This cup holds a climbing toy to clean glass and must also be the soft half of its release valve. Zero is the glass. An ABS dish grips it by a 7.4 mm hole between 4.5 and 5.6 mm, and a ring under that dish, at 12.2 to 13.3 mm radius, can bear down from about 2.2 mm. Above stands a closed cap with an 8.65 mm bore and a flat seat at 11.7 mm. A ring screwed to the cap offers a 3.9 mm spigot and a shoulder at 9.1 mm, by which the cup must pull the cap shut with about 0.5 N. A stiff 6.2 mm sleeve fills the neck from below. The cup should seat with under 0.8 N, hold at up to 0.12 bar of vacuum, and vent at a pull near 1.2 N, when the cap rises 0.8 mm. 400,000 a year.

Seal, spring and valve lip can all be one piece of silicone at 60 Shore A. Soft PVC would be cheaper, but its plasticiser attacks the ABS dish. I press it in a shut mould, so no gate scar crosses a lip.

At 25.5 mm across, the cup encloses about 480 mm². With 0.12 bar, the most it must hold, that gives 5.8 N; at the 0.05 bar estimated for work it gives 2.4 N, still twice the 1.2 N pull. The thin skirt should seat with some 0.66 N, still to be tested.

An 8.4 mm stem rises to a soft lip, drawn 0.35 mm above the seat, which squeezes it. Inside, six spokes, 1.2 mm wide and 0.6 mm thick, carry an eye for the spigot. The shoulder lifts them by 0.5 mm; at an estimated 1.1 N/mm they pull the cap down with 0.55 N. Freeing the lip takes them to 0.94 N, and an estimated working vacuum of 0.05 bar on it adds about 0.25 N, so the vent opens near 1.2 N. The throat is 5.9 mm, so the sleeve wedges the neck into the dish.

CAD program (build123d, mm):

```python
"""Suction cup."""

from build123d import *

DISH_HOLE = 7.4
DISH_FLOOR = (4.5, 5.6)
CUP_D, STEM_D, SEAT_Z = 25.5, 8.4, 11.7  # silicone of 60 Shore A
CUP_DEPTH = 3
THROAT_D = 5.9
STEM_BORE = 6.8
LIP_ROOT_D = 6
LIP_SQUEEZE = 0.35
SPOKES = 6
SPOKE_Z = 8.6
SPOKE_W = 1.2
SPOKE_T = 0.6
SPOKE_EYE_D = 4.8
SPOKE_EYE_T = 0.9
SPIGOT_D = 3.9


def disc(diameter, centres=((0, 0),), plane=Plane.XY):
    with BuildSketch(plane) as sketch:
        with Locations(*centres):
            Circle(diameter / 2)
    return sketch.sketch


def level(z):
    return Plane.XY.offset(z)


rim, stem, bore, throat, neck, root = (diameter / 2 for diameter in (CUP_D, STEM_D, STEM_BORE, THROAT_D, DISH_HOLE, LIP_ROOT_D))
(low, high), lip, shoulder = DISH_FLOOR, SEAT_Z + LIP_SQUEEZE, SEAT_Z - 1.2
with BuildPart() as cup:
    with BuildSketch(Plane.XZ):
        with BuildLine():
            ThreePointArc((5, CUP_DEPTH), (8.5, 1.65), (rim - 0.4, 0))
            Polyline((rim - 0.4, 0), (rim, 0), (rim, 0.9))
            ThreePointArc((rim, 0.9), (9.5, 2.45), (6.4, 3.75))
            Polyline((6.4, 3.75), (5.4, 4.1), (4.4, low), (neck, low), (neck, high), (stem, high), (stem, shoulder), (root + 0.5, shoulder + 0.4))
            Polyline((root + 0.5, shoulder + 0.4), (root + 0.5, lip - 0.75), (stem - 0.05, lip - 0.3), (stem - 0.1, lip), (stem - 0.3, lip), (root, lip - 0.6))  # the valve's lip, drawn free: into the cap's seat
            Polyline((root, lip - 0.6), (root, shoulder), (bore, shoulder - 0.4), (bore, high + 0.8), (throat, high + 0.4), (throat, CUP_DEPTH), (5, CUP_DEPTH))
        make_face()
    revolve(axis=Axis.Z)
    with BuildSketch(level(SPOKE_Z)):  # the spokes and their eye, drawn free: into the valve ring
        with PolarLocations(0, SPOKES):
            Rectangle(bore + 0.2, SPOKE_W, align=(Align.MIN, Align.CENTER))
    extrude(amount=SPOKE_T)
    extrude(disc(SPOKE_EYE_D, plane=level(SPOKE_Z)), SPOKE_EYE_T)
    extrude(disc(SPIGOT_D - 0.1, plane=level(SPOKE_Z)), SPOKE_EYE_T, mode=Mode.SUBTRACT)  # grips the ring until the screw is in

result = cup.part
```
